- Guides the lower end of a steel pinion in an aluminium actuator housing, and keeps the two metals apart.
- Pinion: a groove 27 mm across its floor and 5.1 mm wide, in a 29.5 mm journal. The bearing goes on over the journal's end, by hand.
- Housing: a smooth 30 mm bore round the journal.
- Motion: 90° back and forth, each stroke within 2 s.
- Load: 0.9 kN sideways, when 8 bar air drives the pinion against its end stop.
- Greased for life and enclosed, 0 to 50 °C.
- 6,000 a year.

A plain band of acetal is enough here: it slides well on greased metal, and the pressure is low, 900 / (29.8 × 4.9) = 6 MPa. It is injection moulded.

- **Split:** a closed ring with a 27 mm bore would have to stretch 9% to pass the 29.5 mm journal. A 1.5 mm gap lets it spring open and close into the groove.
- **Outside, 29.8 mm:** this leaves 0.1 mm a side in the housing and stands 0.15 mm proud of the journal. Pushed hard over, the pinion still has 0.15 mm between steel and aluminium.
- **Length, 4.9 mm:** 0.2 mm less than the groove, so the ring is not pinched.

The part in OpenSCAD (millimetres):

```openscad
// Lower bearing.

$fn = 96;

eps = 0.01;

bearing_d = 30;
low_band_groove = [27, -37.3, -32.2];  // diameter, start, end

module ring(inner, outer, length) {
    linear_extrude(length)
        difference() {
            circle(d = outer);
            circle(d = inner);
        }
}

module sleeve(inner, outer, length, split = 0) {
    difference() {
        ring(inner, outer, length);
        if (split > 0)
            translate([-split / 2, -outer, -eps])
                cube([split, outer, length + 2 * eps]);
    }
}

d = low_band_groove[0];
start = low_band_groove[1];
end = low_band_groove[2];

sleeve(d, bearing_d - 0.2, end - start - 0.2, split = 1.5);
```
